Job: hold one suction cup out from a slotted rail and bring vacuum to it through the middle.

The rail is 12 mm thick with a 16.5 mm wide slot; the part must slide along it and lock anywhere. Take the rail's front face as datum. The cup's lip has to stand 75.5 mm in front of it. The cup is 43 mm high from its seat and screws in with a G1/4 male thread 9.5 mm long. Behind the rail there is room for a thin nut 8 mm high and a hose fitting with a G1/8 male thread 6 mm long.

The cup pulls with up to 66 N. The whole carrier swings 25 times a minute, so weight counts. Dry air with card dust. 80 a year.

The lip's distance less the cup's height leaves 32.5 mm, so that is the length of the body in front of the rail. At 24 mm diameter its shoulder spans the 16.5 mm slot with 3.75 mm on each side.

Behind it, an M16 x 1.5 shank 24 mm long passes the 12 mm rail and the 8 mm nut with 4 mm to spare. A relief of 3 mm at the shoulder lets the thread run out. M16 is large for 66 N, but it has to hold the G1/8 thread inside it and still keep about 2 mm of wall.

A 6 mm bore joins that thread to a G1/4 one, 12 mm deep, in the front. Every feature but the spanner flats lies on one axis, so the part is turned from 6061-T6 bar, which keeps the swinging weight low.

A plain round body would give a spanner no hold, so the stem could turn with its nut and couldn't be locked or shifted reliably. Two milled flats, 22 mm across and 12 mm long, take the spanner; they leave 4.4 mm of wall round the G1/4 thread. They start 3 mm behind the front end, where the rim left standing 1 mm proud keeps the spanner off the cup.

CAD program (OpenSCAD, mm):

```openscad
// Cup stem.

$fn = 96;
eps = 0.01;

G18 = [9.73, 0.907];
G14 = [13.16, 1.337];
CUP_REACH = 100;
BAR = [25, 25, 2];
CUP_H = 43;
CUP_RAIL_T = 12;
STEM_D = 24;
STEM_THREAD = [16, 1.5];
STEM_SHANK = 24;
AIR_BORE = 6;
STEM_L = CUP_REACH - CUP_H - BAR[0] / 2 - CUP_RAIL_T;
// for a spanner: across, length, and the round rim left in front
FLATS = 22;
FLATS_L = 12;
FLATS_RIM = 3;
CHAMFER = 1;

function tap_drill(d, pitch) = round(10 * (d - pitch)) / 10;

function relief_d(d, pitch) = round(10 * (d - 1.4 * pitch)) / 10;

// A blind thread up from the origin, drilled three pitches deeper;
// it ends in the drill's point.
module tapped(d, depth, pitch) {
    drill = tap_drill(d, pitch);
    deep = depth + 3 * pitch;
    rotate_extrude()
        polygon([
            [0, -eps],
            [d / 2, -eps],
            [d / 2, depth],
            [drill / 2, depth],
            [drill / 2, deep],
            [0, deep + 0.3 * drill]
        ]);
}

// The round stem on its male thread, with a relief of two pitches
// at the shoulder and the outer rim chamfered at both ends.
module body() {
    r = STEM_D / 2;
    thread_r = STEM_THREAD[0] / 2;
    relief_r = relief_d(STEM_THREAD[0], STEM_THREAD[1]) / 2;
    relief = -2 * STEM_THREAD[1];
    rotate_extrude()
        polygon([
            [0, -STEM_SHANK],
            [thread_r - CHAMFER, -STEM_SHANK],
            [thread_r, -STEM_SHANK + CHAMFER],
            [thread_r, relief],
            [relief_r, relief],
            [relief_r, 0],
            [r, 0],
            [r, STEM_L - CHAMFER],
            [r - CHAMFER, STEM_L],
            [0, STEM_L]
        ]);
}

difference() {
    body();

    translate([0, 0, -STEM_SHANK - eps])
        cylinder(d = AIR_BORE, h = STEM_SHANK + STEM_L + 2 * eps);

    translate([0, 0, STEM_L])
        rotate([180, 0, 0])
            tapped(G14[0], 12, G14[1]);
    translate([0, 0, -STEM_SHANK])
        tapped(G18[0], 8, G18[1]);

    for (s = [-1, 1])
        translate([s * (FLATS + STEM_D) / 2, 0, STEM_L - FLATS_RIM - FLATS_L / 2])
            cube([STEM_D, STEM_D, FLATS_L], center = true);
}
```
